Hold a ball return tube down on the flat of a steering piston. The tube is 8 mm thick, and its straight top rises 12 mm above the flat. Its feet have 0.1 mm of play over their seats in the piston, so it can sink by that much. Take the point of the flat below the tube's middle as the datum.

Two M4 tapped holes lie 17 mm to either side of it, on a line that crosses the tube's run at 55°. The screws have 7 mm heads. The piston's axis is 19 mm below the flat, and the cylinder wall is 35 mm from that axis; nothing may touch it. The load is only the push of the balls in the tube, but the part works in hot oil for the life of the gearbox and can't be reached. One per gearbox, 3,000 a year.

A light, steady hold is all that's asked, so this is a strap blanked and bent from 1.2 mm DC01 strip, 10 mm wide. It needs no hardening.

The bridge is 11.6 ± 0.1 mm high inside, 0.4 mm less than the tube's rise. A bridge level with the tube's top wouldn't press on it: once the tube sinks onto its seats, it would be 0.1 mm loose and could rattle. At 11.6 mm the feet stand about 0.3 mm off the flat until the screws draw them down. The mild strip takes part of that as a lasting bend, and its springback holds the tube.

The bridge is 19 mm wide inside: the tube crosses at a slant and takes up about 17 mm under the strap's width. The bends have an inner radius equal to the thickness, which mild strip takes without cracking.

The feet reach 22 mm from the middle, with 4.5 mm holes at 17 mm that leave some play for the M4 screws. The screw heads sit on flat metal, clear of the bends. The top corners are the nearest points to the cylinder and stay more than 1 mm away from it.

The model, in FreeCAD:

```python
"""Guide clamp."""

import FreeCAD as App
import Part
from FreeCAD import Vector

GUIDE_D = 8
GUIDE_BEND = 8
CLAMP_T = 1.2
CLAMP_W = 10
CLAMP_END = 22
CLAMP_BRIDGE = 9.5
CLAMP_SCREW = 17
CLAMP_HOLE = 4.5
CLAMP_NIP = 0.4  # the tube sinks 0.1 onto its seats; the rest presses on it
CLAMP_RISE = GUIDE_BEND + GUIDE_D / 2 - CLAMP_NIP  # inside height, +-0.1

t, inner, outer = CLAMP_T, CLAMP_T, 2 * CLAMP_T

# A third number rounds that corner.
under = [(CLAMP_END, 0), (CLAMP_BRIDGE, 0, outer), (CLAMP_BRIDGE, CLAMP_RISE, inner)]
over = [(CLAMP_BRIDGE + t, CLAMP_RISE + t, outer), (CLAMP_BRIDGE + t, t, inner), (CLAMP_END, t)]


def other(points):
    return [(-p[0], *p[1:]) for p in points[::-1]]


outline = under + other(under) + other(over) + over
points = [Vector(p[0], -CLAMP_W / 2, p[1]) for p in outline]
clamp = Part.Face(Part.makePolygon(points + points[:1])).extrude(Vector(0, CLAMP_W, 0))
for p in outline:
    if len(p) > 2:
        corner = Vector(p[0], 0, p[1])
        edge = min(clamp.Edges, key=lambda e: e.CenterOfMass.distanceToPoint(corner))
        clamp = clamp.makeFillet(p[2], [edge])

holes = [
    Part.makeCylinder(CLAMP_HOLE / 2, CLAMP_T, Vector(x, 0, 0))
    for x in (CLAMP_SCREW, -CLAMP_SCREW)
]

result = clamp.cut(holes)
Part.show(result)
```
